- Covers one disc brush of a twin-brush scrubbing deck and keeps its spray in.
- Datum: the brush's axis, at the floor.
- Deck plate above: underside at 80 mm, 208 mm across, M5 threads at four points on an 86 mm radius. Four M8 screw heads hang 8 mm below it on a 100 mm circle.
- Brush: 376 mm across, its top at 46 mm. Its driving hub is 110 mm across up to 58 mm, then 44 mm across, and ends at 72 mm; the motor's 25 mm shaft comes down to it through the middle.
- A 10 mm water nozzle comes through the plate 50 mm inboard and 70 mm behind the axis.
- The second brush's axis is 390 mm away, with its own guard. The same piece must serve both sides, turned half round.
- A rubber skirt hangs from the outboard side to the floor, on four 4 mm rivets.
- Water, detergent, light knocks. 300 a year.

A shallow dome suits vacuum forming, and a simple tool pays at this number. I use 3 mm ABS, which stands the wet and gives a little when knocked.

The wall is 414 mm across at its foot, 38 mm above the floor, and leaves about 15 mm round the brush. It leans 5 degrees so that the part leaves the tool, and the top edge is rounded to 16 mm. Two full domes would overlap, so the inboard side is cut flat 193 mm from the axis; the pair then stands 4 mm apart.

A 140 mm hole in the top clears the motor's screw heads and the hub. Four 5.5 mm holes take the M5 screws. There are two 12 mm water ports, one ahead and one behind, because the nozzle changes places when the piece is turned round. Four 4.2 mm holes over the outboard arc take the skirt's rivets.

The part in FreeCAD (millimetres):

```python
"""Brush guard. Its origin is on the brush's axis at the deck plate's underside, 80 mm above the floor; x points outboard."""

import math
import FreeCAD as App
import Part
from FreeCAD import Vector

CLEAR = {3: 3.4, 4: 4.5, 5: 5.5, 6: 6.6, 8: 9}
BRUSH_X = 195
DECK_Z = 80
GUARD_R, GUARD_Z, GUARD_WALL, GUARD_DRAFT, GUARD_HOLE, GUARD_SCREW_R = 207, 38, 3, 5, 140, 86
SKIRT_WALL = 3
SKIRT_LAP = 16
NOZZLE = (-50, 70)
GUARD_PORTS, GUARD_PORT = [NOZZLE, (NOZZLE[0], -NOZZLE[1])], 12  # one for each hand


def ring(radius, count, start=0):
    return [(radius * math.cos(a), radius * math.sin(a)) for a in (math.radians(start + 360 * k / count) for k in range(count))]


def pierce(shape, spots, diameter):
    """Holes square to a cover."""
    pin = Part.makeCylinder(diameter / 2, 36, Vector(0, 0, -18))
    return shape.cut([pin.transformed(spot.toMatrix()) for spot in spots])


def guard_dome(inset, below=0):
    """The guard's dome, filled; below lengthens its wall."""
    lean, high = math.tan(math.radians(GUARD_DRAFT)), DECK_Z - GUARD_Z
    dome = Part.makeCone(
        GUARD_R - inset + below * lean,
        GUARD_R - inset - (high - inset) * lean,
        high + below - inset,
        Vector(0, 0, -high - below),
    )
    rim = [e for e in dome.Edges if e.CenterOfMass.z > -inset - 1]
    return dome.makeFillet(16 - inset, rim)


def pos(x, y, z):
    return App.Placement(Vector(x, y, z), App.Rotation())


def rot(axis, angle):
    return App.Placement(Vector(0, 0, 0), App.Rotation(axis, angle))


RIVET_HOLE, RIVET_ANGLES = 4.2, (-63, -21, 21, 63)
SKIRT_RIVETS = [
    rot(Vector(0, 0, 1), angle) * pos(GUARD_R, 0, GUARD_Z) * rot(Vector(0, 1, 0), 90 - GUARD_DRAFT) * pos(-SKIRT_LAP / 2, 0, SKIRT_WALL - 0.03)
    for angle in RIVET_ANGLES
]

guard = guard_dome(0).cut(guard_dome(GUARD_WALL, 5))
guard = guard.cut(Part.makeBox(50, 500, 100, Vector(2 - BRUSH_X - 50, -250, -75)))

holes = [(0, 0, GUARD_HOLE)]
holes += [(x, y, CLEAR[5]) for x, y in ring(GUARD_SCREW_R, 4)]
holes += [(x, y, GUARD_PORT) for x, y in GUARD_PORTS]
guard = guard.cut([Part.makeCylinder(d / 2, 4 * GUARD_WALL, Vector(x, y, -2 * GUARD_WALL)) for x, y, d in holes])
guard = pierce(guard, [pos(0, 0, -DECK_Z) * spot for spot in SKIRT_RIVETS], RIVET_HOLE)

result = guard.removeSplitter()
Part.show(result)
```
